Draw the sheet for a servo motor's stator core: 112 sheets make a stack of 56 mm, so we need 2.24 million a year.

The stack sits in an aluminium body bored 53 H6 and must stay tight from 20 to 106 °C; the body can be heated to 200 °C for fitting. An eight-pole rotor of 26.4 mm turns inside at up to 4500 rpm, with 0.4 mm of air gap.

There are twelve coils, one to a tooth. Each has five layers of wire, 3.1 mm deep on either side, over 0.2 mm of film. The winding needle needs a free lane of 2.7 mm between neighbouring coils, yet the finished slots should be full. Plastic end pieces locate on each tooth with a 1.25 mm peg, 24.4 mm from the axis. The sheets are joined by welds along the rim.

At 4500 rpm the field alternates at 300 Hz, so the sheet is insulated M400-50A, 0.5 mm thick. The quantity pays for a progressive die.

The needle's lane and full slots conflict in a closed ring. The yoke is therefore sheared behind each slot, up to a hinge 0.5 mm thick at the rim. The sheet is still a closed ring, so the welded stack is slit along one row of hinges, opened out to a straight row of teeth for winding, then rolled up again and welded shut at that seam. Opened out, the teeth stand about 13.6 mm apart. A coil is 4.3 + 0.4 + 6.2 = 10.9 mm wide, which leaves the 2.7 mm lane. The slot at each hinge narrows the yoke to about 1.7 mm of iron over a short length; that is the price of the hinge.

The bore is 27.2 mm. The outside is 53.1 +0.06/-0.02, at least 0.061 mm tight in the body; heat takes up to 0.055 of that. Each tooth has a 1.3 mm peg hole and a groove in the rim for its weld.

CAD program (CadQuery, mm):

```python
"""Stator lamination. Twelve teeth, hinged to each other at the rim."""

from math import cos, radians, sin
import cadquery as cq

SIDE = 60
HALF = SIDE / 2
STATOR_D = 53
SLOTS = 12
LAMINATION_T = 0.5
STATOR_BORE, STATOR_TIGHT = 27.2, 0.1  # shrunk in at 200 C
TOOTH_W, TOOTH_ROOT, SLOT_BACK = 4.3, 14.5, 23.4  # root and back are measured along the tooth
SLOT_MOUTH, TIP_T = 2.2, 0.5
HINGE_T, HINGE_L, HINGE_SLOT_W, SHEAR_GAP = 0.5, 1.5, 0.6, 0.02
WELD_GROOVE_D = 1
PEG_R = 24.4
PEG_HOLE = 1.3
LINER_T = 0.2
SLOT_R = 2 * LINER_T


def polar(r, angle):
    return r * cos(radians(angle)), r * sin(radians(angle))


HALF_PITCH = 180 / SLOTS


def beside_tooth(along, across):
    """A point measured from the tooth on the +y side of a slot that lies along +x."""
    c, s = polar(1, HALF_PITCH)
    return along * c + across * s, along * s - across * c


def both_sides(side):
    """Corners on +y, followed by their mirror images."""
    return side + [(x, -y) for x, y in side[::-1] if y]


SLOT_HEEL, SLOT_TOE = beside_tooth(SLOT_BACK, TOOTH_W / 2), beside_tooth(TOOTH_ROOT, TOOTH_W / 2)
SLOT_LIP, SLOT_APEX = (STATOR_BORE / 2 + TIP_T, SLOT_MOUTH / 2), SLOT_BACK / cos(radians(HALF_PITCH))
SLOT = both_sides([(STATOR_BORE / 2 - 1, SLOT_MOUTH / 2), SLOT_LIP, SLOT_TOE, SLOT_HEEL, (SLOT_APEX, 0)])
HINGE_SLOT_R = (STATOR_D + STATOR_TIGHT - HINGE_SLOT_W) / 2 - HINGE_T

# only the toes and heels of a slot are rounded
slot = (
    cq.Workplane("XY")
    .polyline(SLOT)
    .close()
    .extrude(LAMINATION_T)
    .edges("|Z")
    .filter(lambda e: abs(e.Center().y) > (SLOT_LIP[1] + SLOT_TOE[1]) / 2)
    .fillet(SLOT_R)
    .val()
)
slots = (
    cq.Workplane("XY")
    .polarArray(0, HALF_PITCH, 360, SLOTS)
    .eachpoint(lambda loc: slot.moved(loc))
)

lamination = (
    cq.Workplane("XY")
    .circle((STATOR_D + STATOR_TIGHT) / 2)
    .circle(STATOR_BORE / 2)
    .extrude(LAMINATION_T)
    .cut(slots)
)

# hinges
lamination = (
    lamination.workplane(origin=(0, 0, 0), offset=0)
    if False
    else cq.Workplane("XY").add(lamination.val())
)
lamination = (
    lamination
    .polarArray(HINGE_SLOT_R, HALF_PITCH, 360, SLOTS)
    .slot2D(HINGE_L, HINGE_SLOT_W, 90)
    .cutBlind(LAMINATION_T)
    .polarArray(HINGE_SLOT_R - HALF / 12, HALF_PITCH, 360, SLOTS)
    .rect(HALF / 6, SHEAR_GAP)
    .cutBlind(LAMINATION_T)
)

# weld grooves and peg holes
lamination = (
    lamination
    .polarArray(STATOR_D / 2, 0, 360, SLOTS)
    .circle(WELD_GROOVE_D / 2)
    .cutBlind(LAMINATION_T)
    .polarArray(PEG_R, 0, 360, SLOTS)
    .circle(PEG_HOLE / 2)
    .cutBlind(LAMINATION_T)
)

result = lamination
```
